A 10.5 kg battery pack stands in a tray that stops it from sliding, but nothing yet keeps it down when the vehicle drops off a floor joint. Take one pack weight, 103 N, as the upward pull. The pack is 260 mm wide and its top lies 54.9 mm above two steel shelves, one on each side, whose near edges are 133 mm from the pack's centre line. Two foam pads of 25 x 38 x 4 mm, set 190 mm apart across the pack, go between and should be squeezed by 1 mm. A plastic cover hangs 65 mm above the shelves. The pack must come out for service. We build 400 vehicles a year.

A folded hoop from shelf to shelf does the job in one piece. I take 1.9 mm DC01 sheet, zinc-plated, laser-cut and bent four times; no tool is needed.

The underside sits 57.9 mm above the shelves: pack height plus a 4 mm pad less 1 mm of squeeze. The top then comes to 59.8 mm, about 5 mm below the cover. The width of 40 mm just covers the pads. These press 35 mm from the legs, so 103 N bends the strap with at most 1.8 N m, which on 40 x 1.9 mm is 76 MPa. The legs stand 0.5 mm off the pack on each side, enough for the spread of a folded part. Each foot reaches out to 150 mm and has two 4.5 mm holes for M4 screws, 11 mm in from the shelf's edge. With four screws out, the strap comes off the pack.

The part in CadQuery (millimetres):

```python
"""Battery strap."""

import cadquery as cq

T2 = 1.9
T3 = 3.04
T8 = 7.94
CLEAR = {3: 3.4, 4: 4.5, 5: 5.5, 6: 6.6, 8: 9, 10: 11}
SIDE_PLAY = 0.5  # between the pack and each leg
BASE_Z = 25
FLOOR = BASE_Z + T8
TRAY_POST = 90
TRAY_Z = FLOOR + TRAY_POST
TRAY_TOP = TRAY_Z + T3
BATTERY = (260, 166, 146)
STRAP_W = 40
STRAP_FOOT = 20
PAD = (25, 38, 4)
PAD_SQUEEZE = 1
STRAP_H = FLOOR + T2 + BATTERY[2] + PAD[2] - PAD_SQUEEZE - TRAY_TOP
SIDES = (-1, 1)  # left, right

half, toe = BATTERY[0] / 2 + SIDE_PLAY, BATTERY[0] / 2 + STRAP_FOOT
under = [(-toe, 0), (-half, 0), (-half, STRAP_H), (half, STRAP_H), (half, 0), (toe, 0)]
over = [
    (toe, T2),
    (half + T2, T2),
    (half + T2, STRAP_H + T2),
    (-half - T2, STRAP_H + T2),
    (-half - T2, T2),
    (-toe, T2),
]
strap = cq.Workplane("XZ").polyline(under + over).close().extrude(STRAP_W / 2, both=True)

# bends: inside radius T2, outside radius 2 * T2
for side in SIDES:
    for x, z, radius in [
        (half, 0, 2 * T2),
        (half + T2, T2, T2),
        (half + T2, STRAP_H + T2, 2 * T2),
        (half, STRAP_H, T2),
    ]:
        strap = strap.edges("|Y").edges(cq.NearestToPointSelector((side * x, 0, z))).fillet(radius)

strap = (
    strap.copyWorkplane(cq.Workplane("XY", origin=(0, 0, T2)))
    .rarray(BATTERY[0] + 2 * STRAP_FOOT - 12, STRAP_W / 2, 2, 2)
    .hole(CLEAR[4])
)

result = strap
```
